The lid over a dock's water tanks is opened by hand at its front edge, and this bright piece is what the fingers pull. Lifting the lid takes about 3 N; allow 30 N for a jerk.

Take the lid's top face and the middle of its front edge as datum. The edge is an arc of 1303 mm radius. A notch in it, 186.4 mm wide and 15.4 deep, receives the part. Under the lid, three seats for 2.2 mm screws face down 7.4 mm below the top, in a straight row 19.9 mm behind the datum, at the middle and 50 mm to each side. The lid's inner liner starts 24.5 mm behind the datum. The housing's rim lies 8 mm below the top, up to 1.6 mm ahead of the lid's edge, and the ledge behind the rim lies 16 mm below. Wet hands touch it daily. Yearly need: 200,000.

Fingers need something to hook under, and the notch should look closed from above. The part is therefore a small roof with a back wall and a screw flange, moulded in ABS because that takes chrome plating well.

The roof stands 3 mm proud of the lid's edge, and its underside is 2.6 mm below the top. That leaves 5.4 mm over the rim for fingertips and 13 mm of depth behind the lid's edge. Its front is bevelled. A 2.4 mm back wall screens the finger room from the lid's inside, but doesn't seal it: as drawn, 4.6 mm stay open between the wall and the ledge.

Chrome builds up on square edges and makes them harsh to wet skin. The tip's lower edge, where the fingers pull, and the exposed edges of both ends are therefore rounded by 0.4 mm.

With 30 N at the tip, spread over 40 mm, the roof's root sees 30 x 15.8 / (40 x 2.6² / 6) = 10.5 MPa, which ABS bears easily. The flange is 4 mm thick and lies under the lid's seats, so the three screws go in from below and don't show.

That jerk sets the flange's thickness. It bends at the front of the lid's 5 mm seats, 20.4 mm from the tip, where only some 9 mm of its width works at each screw. A 2 mm flange would be too weak: shared equally by all three, that is 30 x 20.4 / (3 x 9 x 2² / 6) = 34 MPa, and the middle one gets more than its share, while ABS yields at about 40. At 4 mm, even if one screw took the whole jerk, the flange would see 30 x 20.4 / (9 x 4² / 6) = 25.5 MPa. The screw heads are sunk 2 mm into it, so that a 6.5 mm screw still reaches 4.5 mm into the lid. Their pockets are 4.6 mm wide and end just behind the bend, which keeps its full thickness.

The model, in build123d:

```python
"""Lid lip. A bevelled handle let into the lid's edge. Its back wall backs the finger notch, and its flange is screwed under the lid.

Drawn where it sits in the dock: the lid's top face is at z = 462, the middle of its front edge at x = 0, y = -99.5, and the front faces -y."""

import math
from build123d import *

DRAFT = 1
WALL = 2.2
SCREWS = {2.2: (1.85, 2.5, 5), 2.9: (2.3, 3.3, 6.2), 3.5: (2.8, 3.9, 7.4)}  # thread: pilot, clearance, boss
DOCK_TOP = 462
LID_PLAN = (-110, 141, -35, 67)
LID_INSET = 10.5
LIP_HALF = 93
LIP_PROUD = 3
LIP_NOTCH = 13
LIP_UNDER = 459.4
LIP_SCREWS, LIP_SEAT = [(x, -79.6) for x in (-50, 0, 50)], 454.6
TANK_WELL_Y = (-76, 168)


def rect(x, y, r=0):
    with BuildSketch(mode=Mode.PRIVATE) as sketch:
        with Locations((sum(x) / 2, sum(y) / 2)):
            size = abs(x[1] - x[0]), abs(y[1] - y[0])
            RectangleRounded(*size, r) if r else Rectangle(*size)
    return sketch.face()


def disc(at, d):
    return Face(Wire.make_circle(d / 2, Plane((*at, 0))))


def discs(points, d):
    return [disc(at, d) for at in points]


def polygon(points, r=0):
    """r: one corner radius, or one for each point."""
    area = sum(a[0] * b[1] - b[0] * a[1] for a, b in zip(points, [*points[1:], points[0]]))
    face = Face(Wire.make_polygon(points if area > 0 else points[::-1]))
    for point, radius in zip(points, r if isinstance(r, (list, tuple)) else [r] * len(points)):
        if radius:
            face = face.fillet_2d(radius, [face.vertices().sort_by_distance(point)[0]])
    return face


def prism(outline, start, end, draft=DRAFT, along="z", r=0):
    """The outline, (x, y) along z, (x, z) along y or (y, z) along x, at its size at start and narrowing toward end, whose edge r rounds."""
    if along == "y":
        start, end = -start, -end
    solid = Solid.extrude(outline.moved(Pos(0, 0, start)), Vector(0, 0, end - start))
    if draft:
        sides = [face for face in solid.faces() if abs(face.normal_at().Z) < 0.01]
        solid = solid.draft(sides, Plane((0, 0, start), z_dir=(0, 0, end - start)), draft)
    if r:
        solid = solid.fillet(r, solid.faces().sort_by(Axis.Z, reverse=end < start)[-1].edges())
    return solid.moved({"x": Plane.YZ, "y": Plane.XZ, "z": Plane.XY}[along].location)


def pad(outlines, start, end, draft=DRAFT, along="z", mode=Mode.ADD, r=0):
    add([prism(o, start, end, draft, along, r) for o in (outlines if isinstance(outlines, list) else [outlines])], mode=mode)


def pocket(outlines, start, end, draft=DRAFT, along="z", r=0):
    pad(outlines, start, end, draft, along, Mode.SUBTRACT, r)


def holes(points, d, start, end, along="z", draft=0):
    pocket(discs(points, d), start, end, draft, along)


def bow(apex, x, y, r):
    """Centre and radius of the arc through (0, apex) that runs into the corners at (-x, y) and (x, y)."""
    rise = abs(apex - y) - r
    radius = r + (x * x + rise * rise) / (2 * rise)
    return (0, apex + math.copysign(radius, y - apex)), radius


def about_lid_front(points, r=0):
    """A section, (distance in from the lid's edge, z), run along the lid's front."""
    (_, centre), radius = bow(*LID_PLAN)
    section = polygon([(radius - LID_INSET - u, z) for u, z in points], r).moved(Plane.XZ.location)
    return Solid.revolve(section, 12, Axis.Z).moved(Location((0, centre), -96))


back, low, head = LIP_NOTCH + WALL, LIP_SEAT - 4, LIP_SEAT - 2  # the screws' heads bear at head, inside the flange
section = [(-LIP_PROUD, LIP_UNDER), (LIP_NOTCH - 0.2, LIP_UNDER), (LIP_NOTCH, low), (back + 12, low), (back + 12, LIP_SEAT), (back + 0.1, LIP_SEAT), (back - 0.1, DOCK_TOP), (5, DOCK_TOP), (0.1 - LIP_PROUD, LIP_UNDER + 1)]
with BuildPart() as lip:
    add(about_lid_front(section, [0, 1.2, 1.5, 0, 0, 1, 0, 6, 0.6]))
    pad(rect((-LIP_HALF, LIP_HALF), (-120, TANK_WELL_Y[0] - 0.3)), DOCK_TOP, low, mode=Mode.INTERSECT)
    tip = lip.edges().sort_by(Axis.Y)[0]
    ends = [edge for edge in lip.edges() if abs(edge.center().X) > LIP_HALF - 1 and edge.center().Z > LIP_UNDER - 0.1]
    fillet([tip, *ends], 0.4)  # chrome would build up on square edges, where wet fingers pull
    holes(LIP_SCREWS, 4.6, low, head, draft=DRAFT)  # sinks the screws' heads
    holes(LIP_SCREWS, SCREWS[2.2][1], low - 1, LIP_SEAT + 0.1)

result = lip.part
```
